Wanted: a bracket that hangs a magnetic guide sensor under a vehicle's floor, where it reads a tape on the ground.

Datums: the sensor's mounting face and the floor's underside, which is 85 mm above the ground.

- Sensor: 165 mm wide, 30 deep, 25 high, 200 g. Two M4 threads, 90 mm apart, at mid-height of the mounting face.
- Its underside must be adjustable from 28 to 36 mm above the ground.
- The floor has two 5.5 mm holes, 90 mm apart, on the sensor's side, 19 mm from the mounting face. Screws can be turned only from above.
- Two other screw tips stand 1 mm below the floor, 58 mm apart and 20 mm from the mounting face.
- Frame tubes leave 190 mm between them.
- The tape's field must not be disturbed.
- 400 a year.

Steel beside the sensor would bend the tape's field, so the bracket is aluminium. Grade 5052-H32 takes a tight bend, and 2 mm is ample for 200 g.

It is a simple angle, 114 mm wide. The upper leg runs back over the sensor, so the bracket adds little length. It carries two pressed-in M5 nuts on the 90 mm pitch, and the screws are turned from above. Two 7 mm holes clear the screw tips that stand out of the floor.

The other leg hangs down 54 mm and carries the sensor. Two upright slots, 4.5 mm wide with 10 mm of travel, let the M4 screws sit from 35.5 to 45.5 mm below the floor. That puts the sensor's underside 27 to 37 mm above the ground, a little more than asked at each end.

One laser cut, one bend and a tumble finish it; no paint is needed.

The model, in CadQuery:

```python
"""Sensor bracket. x = 0 is the face that carries the sensor, z = 0 the floor's underside."""

import cadquery as cq

SKIN = 2
CLEAR = {3: 3.4, 4: 4.5, 5: 5.5, 6: 6.6, 8: 9}  # clearance holes
CLINCH = {3: (4.2, 6.3, 1.5), 4: (5.4, 7.9, 2), 5: (6.4, 8.7, 2), 6: (8.7, 11, 4)}  # self-clinching nuts: hole, body, height
SKIRT_Z = 25
TUBE = (40, 20)
UNDER_FLOOR = SKIRT_Z + sum(TUBE)
SENSOR_SIZE = (30, 165, 25)
SENSOR_Z = 30
SENSOR_X = 330
SENSOR_SCREWS = 90
SENSOR_BRACKET = (34, 114, 54)
SENSOR_HANG_X = 349
JUNCTION_X = 350
JUNCTION_SCREWS = 58
JUNCTION_HOLES = [(JUNCTION_X, s * JUNCTION_SCREWS / 2) for s in (-1, 1)]


def both(size):
    return -size / 2, size / 2


reach, wide, drop = SENSOR_BRACKET

# a sheet with a square bend of inner radius SKIN
bracket = (
    cq.Workplane("XZ")
    .moveTo(SKIN, -drop)
    .lineTo(SKIN, -2 * SKIN)
    .radiusArc((-SKIN, 0), -2 * SKIN)
    .lineTo(SKIN - reach, 0)
    .lineTo(SKIN - reach, -SKIN)
    .lineTo(-SKIN, -SKIN)
    .radiusArc((0, -2 * SKIN), SKIN)
    .lineTo(0, -drop)
    .close()
    .extrude(wide / 2, both=True)
)

bracket = (
    bracket.copyWorkplane(cq.Workplane("XY"))
    .pushPoints([(SENSOR_X - SENSOR_HANG_X, y) for y in both(SENSOR_SCREWS)])
    .hole(CLINCH[5][0], SKIN)
    .copyWorkplane(cq.Workplane("XY"))
    .pushPoints([(SENSOR_X - x, y) for x, y in JUNCTION_HOLES])
    .hole(7, SKIN)  # clear of the two other screw tips under the floor
)

slots = (
    cq.Workplane("YZ")
    .pushPoints([(y, SENSOR_Z + SENSOR_SIZE[2] / 2 + 2 - UNDER_FLOOR) for y in both(SENSOR_SCREWS)])
    .slot2D(10 + CLEAR[4], CLEAR[4], 90)  # sets the height over the tape
    .extrude(SKIN)
)

result = bracket.cut(slots)
```
